This is one of two lengthwise members in the welded bottom frame of an indoor delivery robot. Measured from the drive axle, with minus ahead, and from the floor: an axle tube 28 mm across passes sideways through it at -145, 143 mm high; on its top, 163 mm high, lie 25 mm square beams at -270, 40 and 270, and two posts stand at -140 and 140 on pegs 9.9 mm across and 2 mm long; a bumper tube crosses in front with its rear face at -317; and the rear skirt's inner face, at 338.5, needs backing within 2 mm. A battery tray hangs from its underside. Each post presses down with 340 N, and with three times that over sills, while the axle tube and the rear beam hold the member up. Floors are mopped wet, and 600 are needed a year.

The member is a beam between the axle tube and the rear cross beam, 415 mm apart, so a straight steel tube does the work. It is sawn to 654 mm, from the bumper tube to 1.5 mm short of the skirt.

The axle tube sets the height. Its 28.2 mm hole does not fit a 25 mm face; a 40 mm face leaves 5.9 mm above and below it. The section is 25 x 40 x 1.5 mm.

Bending peaks under the rear post, at about 31 N m. With the peg's 10 mm hole taken out of the top wall, the section modulus there is about 1,480 mm³, which gives 21 MPa at rest and about 63 MPa over a sill. S235 yields at 235.

The peg holes go through the top wall only. All holes are drilled in a jig, so that both rails hold the axle tube square. The tube is coated with the welded frame against wet floors.

The part in build123d (millimetres):

```python
"""Lower rail; y = 0 is at the drive axle, and z = 0 is the rail's mid-height, 143 above the floor."""

from functools import cache
from build123d import *

def both(v):
    return (-v, v)


def grid(xs, ys):
    return [(x, y) for x in xs for y in ys]


COVER_T = 1.5
BASE_L = 680
END = BASE_L / 2
LOWER_TUBE = 25
LOWER_RAIL_H = 40
LOWER_WALL = 1.5
FRAME_END = END - 2 * COVER_T  # the bumper tube and the rails' rear ends back the skirts here
BUMPER_D = 20
RAIL_FRONT = BUMPER_D - FRAME_END
WELD_PLAY = 0.2
POST_Y = 140
PEG_D = 10
PIVOT_Y = -145
PIVOT_D = 28


def tube_section(w, h, wall):
    with BuildSketch() as section:
        RectangleRounded(w, h, 2 * wall)
        RectangleRounded(w - 2 * wall, h - 2 * wall, wall, mode=Mode.SUBTRACT)
    return section.sketch


def holes(*groups):
    """Round holes for a flat outline: each group is a diameter and its places."""
    with BuildSketch() as pattern:
        for d, places in groups:
            with Locations(*places):
                Circle(d / 2)
    return pattern.sketch


@cache
def make_lower_rail():
    with BuildPart() as rail:
        extrude(Plane.XZ.offset(-RAIL_FRONT) * tube_section(LOWER_TUBE, LOWER_RAIL_H, LOWER_WALL), RAIL_FRONT - FRAME_END)
        extrude(Plane.YZ * holes((PIVOT_D + WELD_PLAY, [(PIVOT_Y, 0)])), LOWER_TUBE, both=True, mode=Mode.SUBTRACT)
        extrude(holes((PEG_D, grid([0], both(POST_Y)))), LOWER_RAIL_H, mode=Mode.SUBTRACT)
    return rail.part


result = make_lower_rail()
```
